This upper rear cover of a running robot's trunk lets in cooling air for two 50 mm fans and carries a stop button, a power button and a charge socket, each an M16 panel fitting with a 20 mm collar. With x forward, y left and z up from the waist joint, it spans z 289 to 453 behind x −8 on a given surface up to 276 mm wide; the fittings face backward at x −113, y ±58, z 308 and x −108, y −58, z 346, a neck cowl 132 mm wide at z 432 and 116 mm at z 456 rises through the top, round shoulder sockets of 72 mm pass at x −12, z 370, and M3 screws reach frame plates at y ±91.4 from armhole panels at y ±118, x −42, z 306. Two lower flanks are bonded on at z 289, fingers must not reach the fans, and the yearly need is 100 pieces, none larger than the shop's 170 x 170 x 300 mm.

The air inlet is eight slots of 64 x 4 mm, about 20 cm² in all. They are too low for a finger. They sit in the middle, between the fittings on either side.

The skin curves, but panel fittings need a flat. Each gets a round pad with a sunk seat of 32 mm, a 3 mm web with a 16.2 mm hole, and a 26 mm pocket behind for its ring nut. The seats face straight back, whatever the skin does around them. At the charge socket the skin falls away fast toward the flank and the top: a pad that ended with its web, at x −105, would hang clear of it there, by about 0.7 mm at the pocket's edge and 3 mm at the rim. The other two would miss it by about half a millimetre, at the rim only. So every pad runs 5 mm past its web, round the open pocket. The charge socket's ends at x −100, some 2 mm into the skin at its rim.

Slots, pads and a double curve in one shell suit powder printing in PA12, with no tool to pay for. The piece is smoothed and painted after bonding to the flanks. It is about 258 mm wide, as the armholes take off the widest part of the surface, and 164 mm high, just inside the limit.

The wall is 2.4 mm. Bosses of 11 mm run in to the frame plates, so the long armhole screws clamp solid material. The shoulder openings are 74 mm, 1 mm clear all round.

CAD program (FreeCAD, mm):

```python
"""Back."""

import math
import FreeCAD as App
import Part
from FreeCAD import Vector

SHOULDER = (-12, 200, 370)  # from the waist
NECK = [(432, -74, 52, -66, 66, 2.2), (456, -68, 44, -58, 58, 2.2), (480, -52, 38, -43, 43, 2.1), (510, -42, 34, -35, 35, 2), (545, -36, 40, -36, 36, 2), (566, -38, 46, -40, 40, 2)]
TORSO = [(2, -60, 60, -60, 60, 2), (20, -76, 86, -80, 80, 2.4), (45, -100, 116, -106, 106, 3), (75, -120, 122, -116, 116, 3.5), (150, -122, 125, -120, 120, 3.5),
         (260, -122, 130, -131, 131, 3.1), (330, -116, 115, -137, 137, 2.7), (385, -102, 85, -138, 138, 2.5), (425, -86, 54, -128, 128, 2.3), (447, -76, 43, -100, 100, 2.2), (460, -67, 30, -58, 58, 2.2)]
ARMHOLE = [(-12, 428), (28, 411), (46, 362), (45, 305), (30, 255), (0, 230), (-38, 256), (-62, 310), (-66, 365), (-50, 411)]
X = Vector(1, 0, 0)
Y = Vector(0, 1, 0)


def section(z, x0, x1, y0, y1, n):
    """A closed superellipse at height z."""
    power = lambda v: math.copysign(abs(v) ** (2 / n), v)
    turns = [math.pi + 0.1 + k * math.pi / 360 for k in range(721)]
    fine = [((x0 + x1 + (x1 - x0) * power(math.cos(t))) / 2, (y0 + y1 + (y1 - y0) * power(math.sin(t))) / 2, z) for t in turns]
    run = [0]
    for a, b in zip(fine, fine[1:]):
        run.append(run[-1] + math.dist(a, b))
    points, i = [], 0
    for k in range(28):
        s = run[-1] * k / 28
        while run[i + 1] <= s:
            i += 1
        a, b = Vector(*fine[i]), Vector(*fine[i + 1])
        points.append(a + (b - a) * ((s - run[i]) / (run[i + 1] - run[i])))
    spline = Part.BSplineCurve()
    spline.interpolate(Points=points, PeriodicFlag=True, Parameters=[float(k) for k in range(29)])
    spline.setOrigin(15)  # the seam runs down the front, which is cut away
    return Part.Wire([spline.toShape()])


def even(rows, count):
    """Rows at even steps, on curves that pass through the given ones and never overshoot them."""
    steps = [math.hypot(b[0] - a[0], max(abs(v - u) for u, v in zip(a[1:5], b[1:5]))) for a, b in zip(rows, rows[1:])]
    rates = [[(v - u) / h for u, v in zip(a, b)] for a, b, h in zip(rows, rows[1:], steps)]
    slopes = [rates[0], *([2 * p * q / (p + q) if p * q > 0 else 0 for p, q in zip(a, b)] for a, b in zip(rates, rates[1:])), rates[-1]]
    out = []
    for i in range(count):
        s, k = i * sum(steps) / (count - 1), 0
        while k < len(steps) - 1 and s > steps[k]:
            s, k = s - steps[k], k + 1
        t, h = s / steps[k], steps[k]
        out.append([(1 + 2 * t) * (1 - t) ** 2 * a + t * (1 - t) ** 2 * h * p + t * t * (3 - 2 * t) * b + t * t * (t - 1) * h * q
                    for a, b, p, q in zip(rows[k], rows[k + 1], slopes[k], slopes[k + 1])])
    return out


def inset(rows, wall):
    """The rows of the room behind a wall. It stops short of both ends."""
    fine, out = even(rows, 400), []
    low, high = rows[0][0] + 1.3 * wall, rows[-1][0] - 1.3 * wall
    for r in fine:
        if low - 1e-6 <= r[0] <= high + 1e-6:
            near = [(q, math.sqrt(wall ** 2 - (q[0] - r[0]) ** 2)) for q in fine if abs(q[0] - r[0]) < wall]
            out.append([r[0], *(max(q[i] + w for q, w in near) if i % 2 else min(q[i] - w for q, w in near) for i in range(1, 5)), r[5]])
    return out


def body(rows, wall=0):
    """A smooth solid through the rows; with a wall, the room inside it."""
    sections = [section(*r) for r in even(inset(rows, wall) if wall else rows, 2 * len(rows) + 6)]
    return Part.makeLoft(sections, True, False, False, 8)


def curve(points, y, grow=0):
    """A smooth closed outline at y through anticlockwise (x, z) points, moved outward by grow."""
    moved = []
    for p, a, b in zip(points, points[-1:] + points, points[1:] + points[:1]):
        way = Vector(b[0] - a[0], 0, b[1] - a[1]).normalize()
        moved.append(Vector(p[0] + way.z * grow, y, p[1] - way.x * grow))
    spline = Part.BSplineCurve()
    spline.interpolate(Points=moved, PeriodicFlag=True)
    spline.setOrigin(7)  # the seam lies in the front half
    return Part.Face(Part.Wire([spline.toShape()]))


def rod(d, z0, z1, at):
    cylinder = Part.makeCylinder(d / 2, z1 - z0, Vector(0, 0, z0))
    return cylinder.transformed(at.toMatrix())


def slot(x, z, width, height, depth):
    """A slot across the back, centred at z, cut rearward from x."""
    r = height / 2
    y = width / 2 - r
    outline = Part.Wire([
        Part.LineSegment(Vector(x, -y, z - r), Vector(x, y, z - r)).toShape(),
        Part.Arc(Vector(x, y, z - r), Vector(x, y + r, z), Vector(x, y, z + r)).toShape(),
        Part.LineSegment(Vector(x, y, z + r), Vector(x, -y, z + r)).toShape(),
        Part.Arc(Vector(x, -y, z + r), Vector(x, -y - r, z), Vector(x, -y, z - r)).toShape(),
    ])
    return Part.Face(outline).extrude(X * -depth)


def facing_back(x, y, z):
    """A place whose z points to the rear, and whose x points down and inward."""
    inward = -1 if y > 0 else 1
    return App.Placement(Vector(x, y, z), App.Rotation(Vector(0, inward, -1), Vector(), Vector(-1, 0, 0), "ZXY"))


WALL, BIG_WALL, GAP = 2, 2.4, 0.2  # small covers, large covers, and half a seam
PLATE = 6.35
FRAME_Y = 85  # inside of the side plates
TORSO_SPLIT, TORSO_TOP, ARMHOLE_Y = -8, 453, 118
ARMHOLE_SCREW = (-42, 306)  # x and z, on both sides
SCREW_CLEARANCE = 3.2 + 0.3  # M3, ISO 273 fine, with play
STOP_AT = facing_back(-113, 58, 308)
POWER_BUTTON_AT, CHARGE_SOCKET_AT = facing_back(-113, -58, 308), facing_back(-108, -58, 346)
BACK_BOND_Z = 289


def armholes(grow):
    return [curve(ARMHOLE[::-1], (ARMHOLE_Y - grow) * side, grow).extrude(Y * (40 * side)) for side in (1, -1)]


def screw_rods(d, start, end):
    """Cylinders round the armhole screws, between two distances from the middle."""
    x, z = ARMHOLE_SCREW
    return [Part.makeCylinder(d / 2, end - start, Vector(x, start * side, z), Y * side) for side in (1, -1)]


# the rear half of the silver shell, above the bond
front = TORSO_SPLIT - GAP
back = body(TORSO).common(Part.makeBox(front + 150, 300, TORSO_TOP - BACK_BOND_Z, Vector(-150, -150, BACK_BOND_Z)))
back = back.cut(armholes(0))

# the room, leaving a boss from the wall to the frame round each screw
screw_start = FRAME_Y + PLATE
room = body(TORSO, BIG_WALL).common(Part.makeBox(300, 300, TORSO_TOP - BIG_WALL, Vector(-150, -150, 0)))
room = room.cut(armholes(BIG_WALL))
room = room.cut(screw_rods(11, screw_start, ARMHOLE_Y + WALL + 40))
back = back.cut(room)
back = back.cut(screw_rods(SCREW_CLEARANCE, screw_start - 0.5, ARMHOLE_Y + WALL))

# shoulder pitch case and neck
back = back.cut(Part.makeCylinder(74 / 2, 310, Vector(SHOULDER[0], SHOULDER[1] - 360, SHOULDER[2]), Y))
back = back.cut(body([(z, x0 - 0.6, x1 + 0.6, y0 - 0.6, y1 + 0.6, n) for z, x0, x1, y0, y1, n in NECK]))

back = back.cut([slot(-70, 296 + 9 * k, 64, 4, 70) for k in range(8)])  # air inlet

for at in (STOP_AT, POWER_BUTTON_AT, CHARGE_SOCKET_AT):
    back = back.fuse(rod(36, -8, 4, at)).removeSplitter()  # past the web, to meet the skin where it falls away
    back = back.cut(rod(32, 0, 20, at))
    back = back.cut(rod(26, -12, -3, at))
    back = back.cut(rod(16.2, -3, 0, at))

result = back.removeSplitter()
Part.show(result)
```
